We need the base plate of a small table-top robot. It joins four feet, a torso and a distance sensor, and carries a 50 N hand leaning on the robot. Sizes are in mm from the torso's centre, x to the side, y to the back.

- Feet: tabs 19 x 3 at (±49, ±51), each set at 45° across its corner. Wedges lock them against a face 3 above the feet's shoulders.
- Torso sides: tabs 19 x 3 at (±37.5, ±29), running fore and aft, wedged from below.
- Sensor holder: two legs 17.3 x 3 at (±13.85, -63.5). The sensor's board, 45 wide, stands on the plate at y = -66.4 to -68.
- Sensor keeper underneath: a 3 mm fastener at (0, -50.5).
- The sensor's lead drops at (9, -55), then comes up into the torso.

All tabs vary from 2.8 to 3.2 thick. Stay within 200 x 200. Indoor use, 1,500 a year.

Feet, torso and sensor holder all meet this plate as tabs through slots, so it can be one flat piece: 3 mm birch plywood, laser cut, with no tooling to pay off.

Slots are 3.2 mm wide to accept the thickest tab, and 0.2 mm longer than the tabs. The outline is 129 x 133 mm, which leaves 7.6 mm of wood between each foot's slot and the edges. The torso's tabs stand only 25 mm from the feet's, centre to centre, so the hand's load crosses a short stretch of plate.

A plain front edge at y = -66.5 would leave 1.4 mm in front of the holder's slots and almost nothing under the sensor's board. A tongue 55 mm wide and 7 mm long cures both.

The 43 x 61 mm opening in the middle lets the sensor's lead up into the torso, and still leaves 14 mm of wood beside the torso's slots. A 5 mm hole takes the lead down, and a 3 mm hole takes the keeper's fastener.

The model, in OpenSCAD:

```openscad
// Deck.

$fn = 96;

T = 3;
PLAY = 0.2;
SLOT = T + PLAY;
BRAD_HOLE = 3;
DECK_W = 129;
DECK_D = 133;
DECK_R = 5;
TONGUE_W = 55;
TONGUE_OUT = 7;
TONGUE_R = 4;
WELL_W = 43;
WELL_D = 61;
FOOT_X = 49;
FOOT_Y = 51;
POST_W = 19;
TORSO_W = 78;
ANCHOR_Y = 29;  // tabs down through the deck
RANGER_L = 45;
HOLDER_Y = -62;
HEADER_W = 10.2;
KEEPER_BRAD = -50.5;
LEAD_HOLE = 5;
LEAD_HOLE_AT = [9, -55];

FEET = [[1, 1, 45], [-1, 1, 135], [-1, -1, 225], [1, -1, 315]];  // side in x, side in y, turn
SIDE_X = TORSO_W / 2 - T / 2;
HOLDER_LEG = (RANGER_L - HEADER_W - PLAY) / 2;
eps = 0.01;

module rounded_rectangle(w, d, r) {
    offset(r = r)
        square([w - 2 * r, d - 2 * r], center = true);
}

module outline() {
    rounded_rectangle(DECK_W, DECK_D, DECK_R);
    translate([0, -DECK_D / 2])
        rounded_rectangle(TONGUE_W, 2 * TONGUE_OUT, TONGUE_R);
}

module post_slot() {
    square([SLOT, POST_W + PLAY], center = true);
}

module openings() {
    rounded_rectangle(WELL_W, WELL_D, 2);

    for (foot = FEET)
        translate([foot[0] * FOOT_X, foot[1] * FOOT_Y])
            rotate(foot[2])
                post_slot();

    for (side = [-1, 1], y = [-ANCHOR_Y, ANCHOR_Y])
        translate([side * SIDE_X, y])
            post_slot();

    for (side = [-1, 1])
        translate([side * (RANGER_L - HOLDER_LEG) / 2, HOLDER_Y - T / 2])
            square([HOLDER_LEG + PLAY, SLOT], center = true);

    translate([0, KEEPER_BRAD])
        circle(d = BRAD_HOLE);

    translate(LEAD_HOLE_AT)
        circle(d = LEAD_HOLE);
}

difference() {
    linear_extrude(height = T)
        outline();
    translate([0, 0, -eps])
        linear_extrude(height = T + 2 * eps)
            openings();
}
```
